Filtered photoresist passes from an elbow on a filter's cap to a small check valve that hangs between this line and the next, about 0.1 kg. From the bottom of the elbow's level socket, the socket axis runs 65 mm to where it meets the valve's axis, which turns 77.4° downward; the valve's socket ends 68.9 mm further along. Both fittings take 3/8 inch (9.53 mm) tube, with nuts that need 16.8 mm of straight tube at the elbow and 19.5 mm at the valve. Each filter change means easing the elbow off the cap; pressure reaches 8.6 bar at worst, flushing is with NMP and PGMEA, and 300 are made yearly.

Since the two axes meet, a single bend does the job, and the question is its radius. The nuts leave 65 − 16.8 = 48.2 mm of the first leg for the bend, which allows a radius of about 60 at this angle.

I take 56. It uses 44.9 mm of each leg and leaves 20.1 mm straight at the elbow and 24.0 mm at the valve, so both nuts close on straight tube. A wide arch is easy to form without flattening, and that decides it. When the elbow is eased off the cap it gives slightly less than a tight one, since it cuts the corner: at a radius of 30 the tube would be 6.5 mm longer.

The tube is PFA, 9.525 x 1.6, formed warm and about 120 mm long. It withstands resist and solvents, and its hoop stress at 8.6 bar is only 0.86 x 6.3 / 3.2 = 1.7 MPa.

The part in CadQuery (millimetres):

```python
"""Filtrate tube."""

from math import cos, radians, sin, tan
import cadquery as cq

STAGE_X = 108
CAP_TOP = 331
CAP_SPOT = 0.5
SLANT_TURN = 165
TUBE_D = 9.525
TUBE_WALL = 1.6
ARCH_BEND = 56
CAP_STUB_L = 26
ELBOW_REACH = 30.5  # from the middle to a nut's outer end
TUBE_IN = 16.8
PFA_SOCKET = 8
INLINE_R, INLINE_Z, INLINE_LEAN = 126.5, 288, 18  # the valve's middle, out from an upright axis at x = STAGE_X, and its height; then the valve's lean in degrees
INLINE_HALF = 25.5


def inline_spot(up):
    """A point so far up the inline fitting's leaning axis."""
    r = INLINE_R + up * sin(radians(INLINE_LEAN))
    z = INLINE_Z + up * cos(radians(INLINE_LEAN))
    return cq.Vector(STAGE_X + r * cos(radians(SLANT_TURN)), r * sin(radians(SLANT_TURN)), z)


CAP_ELBOW_Z = CAP_TOP - CAP_SPOT + CAP_STUB_L + ELBOW_REACH - TUBE_IN
CAP_ELBOW = cq.Vector(-STAGE_X, 0, CAP_ELBOW_Z)
ARCH_CORNER = inline_spot((CAP_ELBOW_Z - INLINE_Z) / cos(radians(INLINE_LEAN)))
ARCH_START = CAP_ELBOW + (ARCH_CORNER - CAP_ELBOW).normalized() * (ELBOW_REACH - TUBE_IN)
ARCH_PATH = [ARCH_START, ARCH_CORNER, inline_spot(INLINE_HALF - PFA_SOCKET)]


def bent(corners, radius, d, wall):
    """Tube along a line with one rounded corner."""
    start, corner, end = corners
    first, second = corner - start, end - corner
    angle = first.getAngle(second)
    setback = radius * tan(angle / 2)

    # The path is drawn in the plane of the bend, with x along the first leg
    path = (
        cq.Workplane(cq.Plane(origin=start, xDir=first, normal=first.cross(second)))
        .lineTo(first.Length - setback, 0)
        .tangentArcPoint(
            (first.Length + setback * cos(angle), setback * sin(angle)), relative=False
        )
        .lineTo(first.Length + second.Length * cos(angle), second.Length * sin(angle))
    )
    return (
        cq.Workplane(cq.Plane(origin=start, normal=first))
        .circle(d / 2)
        .circle(d / 2 - wall)
        .sweep(path)
    )


path = ARCH_PATH
radius = ARCH_BEND

result = bent([p - path[0] for p in path], radius, TUBE_D, TUBE_WALL)
```
